This is the housing of a 2,800 bar water swivel on a hull-cleaning robot.

Heights are from the plate it stands on.

- Foot below: flange face at 10, 58 mm register up to 20, eight M6 screws on an 84 circle, every other one through the foot into the plate.
- Inside, on the shaft: thrust bearing, 52 mm across, 20 to 38; collar, 50, to 41; ring magnet, 51, to 66. The magnet must brake the shaft through eddy currents in this part, 0.5 away.
- Ball bearing, 47 mm, 68 to 80, free to slide, with a wave washer 2.2 high above.
- Shaft seal 12 x 22 x 7 from 84.
- Disc, 34 mm, from 96: water presses it down with 24 kN.
- Cap above: six M6 screws on a 48 circle, entering 11, pull up with 32 kN.
- Leakage under the disc, 0.5 L/min, must drain outside.
- Oil plugs M10 x 1 at 30 and 60, facing back.
- Room: 106 mm across. 100 a year.

The brake settles the material: eddy currents need a good conductor, so the body is aluminium 6061, turned and then drilled. Round the magnet the bore is 52 mm and the outside 67, which leaves a 7.5 mm wall for them.

The upper bearing's seat is 47.04 mm, so its outer ring can slide under the wave washer. Above it, the seal sits in a 22 mm pocket against a shoulder with a 16 mm hole.

Between the chamfers, the disc rests on a ring from 17 to 33 mm: 24,000 / 628 = 38 MPa. Each cap screw pulls 5.3 kN on 11 mm of thread, or 5,300 / (π × 6 × 11 / 2) = 51 MPa.

Two 2.5 mm holes at 93.5 drain the leakage before it can reach the oil. The roof between each and the disc sets their size. With 4 mm holes it would be only 0.5 mm thick, and as little would be left to the seal's pocket. Taken as a flat strip held at both sides, that roof would be bent to 38 × 4² / (2 × 0.5²) = 1,216 MPa, and 6061 yields at 276. Its arch helps, but not by an amount to count on. Holes of 3 mm would leave 1 mm and 38 × 3² / (2 × 1²) = 171 MPa, which is enough at work, but becomes 171 × 5,000 / 2,800 = 305 MPa when the swivel is autofrettaged at 5,000 bar. Holes of 2.5 mm leave 1.25 mm above and below, and 38 × 2.5² / (2 × 1.25²) = 76 MPa at work, or 136 at 5,000 bar; 0.5 L/min still runs out at only 0.85 m/s. The flange is 100 across and 8 thick, with eight holes for the screws to foot and plate.

The part in build123d (millimetres):

```python
"""Swivel body."""

import math
from typing import NamedTuple
from build123d import *

PITCH = {3: 0.5, 4: 0.7, 5: 0.8, 6: 1, 8: 1.25, 10: 1.5, 12: 1.75, 16: 2}
CLEARANCE = {3: 3.4, 4: 4.5, 5: 5.5, 6: 6.6, 8: 9, 10: 11, 12: 13.5}
COUNTERBORE = {5: 9.5, 6: 11, 12: 20}
LEAD_IN = 0.5
SLIP = 0.04  # added to the bore in which the upper bearing slides
PLUG = (10, 1, 8)  # DIN 906: thread, pitch, length
UP = (0, 0, 1)
DOWN = (0, 0, -1)
FRONT = (0, -1, 0)
SIDES = (-1, 1)
ABOVE = (Align.CENTER, Align.CENTER, Align.MIN)


class Holes(NamedTuple):
    """Like holes: their mouths, the way into the metal, diameter and depth."""
    at: list
    along: tuple
    d: float
    depth: float
    through: bool = True
    pitch: float = 0
    reamed: bool = False
    sink: float = 0
    counterbore: tuple = ()

    @property
    def drill(self):
        return self.d - (self.pitch or 0.2 * self.reamed)

    @property
    def drilled(self):
        return self.depth if self.through else self.depth + (3 * self.pitch or 0.5 * self.reamed)


def tapped(at, along, d, depth, through=False, pitch=None):
    return Holes(at, along, d, depth, through, pitch or PITCH[d])


def for_cap_screws(at, along, d, wall, sunk=0):
    return Holes(at, along, CLEARANCE[d], wall, counterbore=(COUNTERBORE[d], sunk) if sunk else ())


def drill(*rows):
    for row in rows:
        with Locations(*[Plane(origin=p, z_dir=row.along) for p in row.at]):
            Cylinder(row.d / 2, row.depth, align=ABOVE, mode=Mode.SUBTRACT)
            if row.drilled > row.depth:
                Cylinder(row.drill / 2, row.drilled, align=ABOVE, mode=Mode.SUBTRACT)
            if row.sink:
                Cone(row.sink / 2, 1, row.sink / 2 - 1, align=ABOVE, mode=Mode.SUBTRACT)
            if row.counterbore:
                Cylinder(row.counterbore[0] / 2, row.counterbore[1], align=ABOVE, mode=Mode.SUBTRACT)


def sin(degrees):
    return math.sin(math.radians(degrees))


def cos(degrees):
    return math.cos(math.radians(degrees))


def on_circle(d, count, z, first=0, y=0):
    return [(d / 2 * cos(first + 360 * k / count), y + d / 2 * sin(first + 360 * k / count), z) for k in range(count)]


def steps(start, *runs, bore=False, lead=LEAD_IN):
    """Radius and height along a row of (diameter, up to) runs, with a lead-in on each corner that stands out."""
    out, points = -1 if bore else 1, []
    for k, (d, end) in enumerate(runs):
        rises = [out * (d - runs[n][0]) / 2 if 0 <= n < len(runs) else lead for n in (k - 1, k + 1)]
        low, high = (max(min(lead, rise), 0) for rise in rises)
        points += [(d / 2 - out * low, start), (d / 2, start + low), (d / 2, end - high), (d / 2 - out * high, end)]
        start = end
    return [p for p, before in zip(points, [None] + points) if before is None or math.dist(p, before) > 1e-6]


def half_section(outside, bore=()):
    with BuildSketch(Plane.XZ) as section:
        with BuildLine():
            Polyline(*outside, *(bore[::-1] or [(0, outside[-1][1]), (0, outside[0][1])]), close=True)
        make_face()
    return section.sketch


SWIVEL_PLUG_Z = (133, 163)  # filler and bleed
PLATE_Z = 93
PLATE_T = 10
PLATE_TOP = PLATE_Z + PLATE_T
SWIVEL_PCD = 84
SWIVEL_D = 67
SWIVEL_FLANGE_D = 100
SWIVEL_BEARING = (25, 47, 12)  # 6005
STEM_SEAL = (12, 22, 7)
THRUST_BEARING = (25, 52, 18)
FOOT_T = 10
FOOT_TOP = 20
REGISTER_D = 58
BODY_FLANGE_TOP = 18
BODY_TOP = 105
THRUST_COLLAR = (50, FOOT_TOP + THRUST_BEARING[2], 41)  # diameter, from, to
BRAKE_MAGNET = (41, 51, 25)
BRAKE_GAP = 0.5
BRAKE_TOP = THRUST_COLLAR[2] + BRAKE_MAGNET[2]
UPPER_BEARING_Z = BRAKE_TOP + 2
JOURNAL_TOP = UPPER_BEARING_Z + SWIVEL_BEARING[2]
WAVE_WASHER_HIGH = 2.2
BODY_ROOM_TOP = JOURNAL_TOP + WAVE_WASHER_HIGH
STEM_SEAL_Z = 84
WEEP_ROOM_D = 16  # its shoulder keeps the stem seal in
DISC = (34, 96, 102)  # diameter, from, to
CAP_PCD = 48
WEEP = (2.5, 93.5)  # diameter, height; wider holes would thin the roof that carries the disc
BODY_OUTLINE = steps(FOOT_T, (SWIVEL_FLANGE_D, BODY_FLANGE_TOP), (SWIVEL_D, BODY_TOP))
BODY_BORE = steps(FOOT_T, (REGISTER_D, FOOT_TOP + 0.5), (THRUST_BEARING[1] + 1, THRUST_COLLAR[1] + 1), (BRAKE_MAGNET[1] + 2 * BRAKE_GAP, BRAKE_TOP + 1),
                  (SWIVEL_BEARING[1] + SLIP, BODY_ROOM_TOP), (36, STEM_SEAL_Z), (WEEP_ROOM_D, DISC[1]), (DISC[0], BODY_TOP), bore=True)
STEM_SEAL_SEAT = Holes([(0, 0, STEM_SEAL_Z)], UP, *STEM_SEAL[1:], through=False, sink=STEM_SEAL[1] + 2 * LEAD_IN)
BODY_HOLES = [for_cap_screws(on_circle(SWIVEL_PCD, 8, BODY_FLANGE_TOP), DOWN, 6, BODY_FLANGE_TOP - FOOT_T), tapped(on_circle(CAP_PCD, 6, BODY_TOP, 30), DOWN, 6, 14),
              tapped([(0, SWIVEL_D / 2, z - PLATE_TOP) for z in SWIVEL_PLUG_Z], FRONT, PLUG[0], 9, True, PLUG[1]),
              *[Holes([(side * SWIVEL_D / 2, 0, WEEP[1])], (-side, 0, 0), WEEP[0], (SWIVEL_D - WEEP_ROOM_D) / 2 + 1) for side in SIDES]]

with BuildPart() as body:
    revolve(half_section(BODY_OUTLINE, BODY_BORE), Axis.Z)
    drill(STEM_SEAL_SEAT, *BODY_HOLES)

result = body.part
```
